A globe valve is shut by this plug, pressed down with up to 14 kN against 16 bar of water, oil, steam or mild chemicals at up to 120 °C. Take the lower edge of the seat as zero. The seat is a cone of 30 degrees a side, 48 mm across at zero and 49.7 at 1.5 mm up, opening wider above that. The stem's 27 mm head, 7 mm high and slightly domed, pushes at 8 mm; above it the stem is 22 mm. A retaining nut with an M30 × 1.5 thread reaches from 32 mm down to 15.3 mm over the head, with a 38 mm flange on top. The plug must tilt slightly to find its seat and stop turning as it lands. It goes in through a 63 mm neck. 3,000 are made each year.

To seal on a narrow band, the plug has the seat's own cone, 30 degrees a side. It starts 2 mm below zero and runs up to a 55 mm rim, so the whole band is covered with some to spare for wear and lapping. The rim passes the 63 mm neck with 4 mm a side.

The stem's head sits in a 28.5 mm pocket, 0.75 clear all round, which lets the plug tilt and centre itself. Beneath the pocket is 13 mm of solid metal to spread the 14 kN.

A 38 mm boss carries the M30 × 1.5 thread, 19 mm deep, with 4 mm of wall round it. It ends at 32 mm as the seat for the nut's flange.

The material is 304, for the fluids. It is turned from bar, pocket and thread first, then the cone from the finished boss, and the cone is ground.

The part in FreeCAD (millimetres):

```python
"""Disc. About the lower edge of the seat."""

import FreeCAD as App
import Part
from FreeCAD import Vector
from math import radians, tan

SEAT_D = 48
SEAT_ANGLE = 30
SEAT_CONE = tan(radians(SEAT_ANGLE))
DISC_D, DISC_NOSE_D, DISC_NOSE_Z, DISC_RIM_Z, DISC_BACK_Z, DISC_BOSS_D, DISC_TOP_Z = 55, 20, -5, 10, 14, 38, 32
POCKET_Z = 8
DISC_THREAD_D = 30
DISC_THREAD_L = 19
FINE_PITCH = 1.5


def turned(*outline):
    """The solid of revolution about Z of an outline of (diameter, z)."""
    points = [Vector(d / 2, 0, z) for d, z in outline]
    profile = Part.Face(Part.makePolygon(points + points[:1]))
    return profile.revolve(Vector(0, 0, 0), Vector(0, 0, 1), 360)


def disc_nose():
    """The disc's underside and its seating cone, as (diameter, height above the seat's lower edge)."""
    return [(DISC_NOSE_D, DISC_NOSE_Z), (SEAT_D - 4 * SEAT_CONE, -2), (DISC_D, (DISC_D - SEAT_D) / 2 / SEAT_CONE)]


bore, thread_end = DISC_THREAD_D - FINE_PITCH, DISC_TOP_Z - DISC_THREAD_L

result = turned((0, DISC_NOSE_Z), *disc_nose(), (DISC_D, DISC_RIM_Z), (DISC_BOSS_D, DISC_BACK_Z), (DISC_BOSS_D, DISC_TOP_Z),
                (DISC_THREAD_D, DISC_TOP_Z), (DISC_THREAD_D, thread_end), (bore, thread_end), (bore, POCKET_Z), (0, POCKET_Z))
Part.show(result)
```
